Needed: the lower end of a motor pod, which is also one of a quadcopter's four feet. It closes the pod and holds the motor up. Origin: rotor axis at the ground, arm toward −x; mm.

The motor is 7 across and starts at z 3. It gets warm. Two 0.7 leads leave the middle of its bottom, turn toward −x and climb side by side at x −4.9 into the pod. The upper pod starts at z 13.1, where it is 9.9 across and has a rib toward −x, 3.9 wide, that ends at x −6.3 and takes the leads. Two tongues of it, 5.8 wide, reach down to z 10.3 with their outer faces at y ±4.5. On each face is a barb, 1.9 wide and 0.5 high, sloping out from z 13.1 and ending square at z 15.2. No tools or loose fasteners at assembly. When stowed, the pod lies on its side in a space that ends at y ±6. A hard landing puts 45 N on the foot. We make 400,000 a year.

The cap goes on from below in one push, so it snaps. Two tabs, 5.2 mm wide and 1.15 mm thick, slide up the outside of the tongues. Each has a 2.1 mm window that drops over the barb with 0.15 mm of play in height. Springing over it strains the tab by 1.5 x 1.15 x 0.45 / 5.15² = 3%, about what PC-ABS stands once, so it has to be tested.

The foot is 8.6 mm across with a 1.2 mm sole. Above it a ledge carries the motor's rim at z 3, so a landing goes straight from foot to can. Four tapered ribs grip the can. Two tall slots, 3.2 mm wide, let air reach it.

On the arm's side a rib stands out to x −6.3, with a 1.8 mm channel for the two leads. The tabs measure 11.4 mm over their outsides, which fits the stowing space.

The mould parts through the axis and this rib, so its halves form windows and slots. One slide cores the cap from above, and another forms the sole.

The model, in CadQuery:

```python
"""Foot cap."""

from math import radians, tan
import cadquery as cq

DRAFT = 0.55
LEAN = tan(radians(DRAFT))
PLAY = 0.2                                  # of the tabs' windows over the barbs' width
UP = (True, True, False)
SEAM = 0.15
POD_D = 10
POD_LOW_D = 9.7
POD_H = 24
FOOT_D, FOOT_H, POD_SEAM = 8.6, 1.2, 13.1
TALL_W, TALL_TOP = 3.2, 8.7
RIB_END, RIB_W = 6.3, 3.9
CHANNEL_W = 1.8
CHANNEL_FLOOR = 2
TAB_W, TAB_T, TAB_ROOT, TAB_TOP, TAB_SEAT, TAB_RAMP = 5.2, 1.15, 10.2, 16.6, 4.5, 1.6
BARB_W = 1.9
BARB_TOP = 15.2
TONGUE_W, RIB_WALL, SOLE = 5.8, 0.95, 1.2
MOTOR_D = 7
MOTOR_Z = 3
SEAT_L, CRUSH_D, CRUSH_ANGLE, CRUSH = 4, 0.8, 35, 0.1                    # four tapered ribs grip the motor's lower end


def pod_radius(z):
    return (POD_LOW_D + (POD_D - POD_LOW_D) * z / POD_H) / 2


def wire_rib(z, height):
    return (
        cq.Workplane("XY", origin=(-RIB_END / 2, 0, z))
        .placeSketch(cq.Sketch().rect(RIB_END, RIB_W).vertices().fillet(1.4))
        .extrude(height)
    )


def motor_room(seat, mouth, floor):
    """The motor's seat with its crush ribs, widening toward the mouth, with the leads' channel from the mouth to its floor."""
    r = MOTOR_D / 2 + 0.04
    room = (
        cq.Workplane("XZ")
        .polyline([(0, seat), (r, seat), (r + (mouth - seat) * LEAN, mouth), (0, mouth)])
        .close()
        .revolve(360, (0, 0, 0), (0, 1, 0))
    )
    for start in (CRUSH_ANGLE, -CRUSH_ANGLE):
        room = room.cut(
            cq.Workplane("XY", origin=(0, 0, seat))
            .polarArray((MOTOR_D - CRUSH + CRUSH_D) / 2, start, 360, 2)
            .circle(CRUSH_D / 2)
            .extrude(SEAT_L, taper=1)
        )
    length = RIB_END - RIB_WALL
    channel = (
        cq.Workplane("XY", origin=(-length / 2, 0, mouth))
        .placeSketch(cq.Sketch().rect(length, CHANNEL_W).vertices().fillet(0.5))
        .extrude(floor - mouth, taper=DRAFT)
    )
    return room.union(channel)


def cap_room():
    return motor_room(MOTOR_Z, POD_SEAM, CHANNEL_FLOOR).union(
        cq.Workplane("XY", origin=(0, 0, SOLE)).circle(MOTOR_D / 2 - 0.6).extrude(MOTOR_Z - SOLE)
    )


inner = TAB_SEAT + 0.05
cap = (
    cq.Workplane("XZ")
    .polyline([(0, 0), (FOOT_D / 2 - 0.3, 0), (FOOT_D / 2, 0.3), (FOOT_D / 2, FOOT_H - 0.3),
               (pod_radius(0), FOOT_H + 0.2), (pod_radius(POD_SEAM), POD_SEAM), (0, POD_SEAM)])
    .close()
    .revolve(360, (0, 0, 0), (0, 1, 0))
    .union(wire_rib(FOOT_H, POD_SEAM - FOOT_H))
)
root = cq.Workplane("XY", origin=(0, 0, TAB_ROOT))
cap = cap.cut(root.box(TONGUE_W + 0.1, 2 * POD_D, POD_SEAM - TAB_ROOT, centered=UP))
cap = cap.cut(
    root.pushPoints([(0, -TAB_SEAT), (0, TAB_SEAT)])
    .box(POD_D, 2.4, POD_SEAM - TAB_ROOT, centered=UP)
)

# Snap tabs
tab = [(inner - 1, TAB_ROOT - TAB_RAMP), (inner - 0.5, TAB_ROOT - TAB_RAMP), (inner + TAB_T, TAB_ROOT), (inner + TAB_T, TAB_TOP),
       (inner + 0.2, TAB_TOP), (inner + (TAB_TOP - TAB_ROOT) * LEAN, TAB_TOP - 0.4), (inner, TAB_ROOT), (inner - 1, TAB_ROOT)]
for side in (1, -1):
    cap = cap.union(
        cq.Workplane("YZ")
        .polyline([(side * y, z) for y, z in tab])
        .close()
        .extrude(TAB_W / 2, both=True)
    )
cap = cap.cut(cap_room())

# Windows for the barbs, and the tall cooling slots
window_h = BARB_TOP + SEAM - TAB_ROOT
cap = cap.cut(
    cq.Workplane("XZ")
    .center(0, TAB_ROOT + window_h / 2)
    .rect(BARB_W + PLAY, window_h)
    .extrude(POD_D, both=True)
)
cap = cap.cut(
    cq.Workplane("XZ")
    .moveTo(-TALL_W / 2, SOLE)
    .lineTo(TALL_W / 2, SOLE)
    .lineTo(TALL_W / 2, TALL_TOP - TALL_W / 2)
    .threePointArc((0, TALL_TOP), (-TALL_W / 2, TALL_TOP - TALL_W / 2))
    .close()
    .extrude(POD_D, both=True)
)

result = cap
```
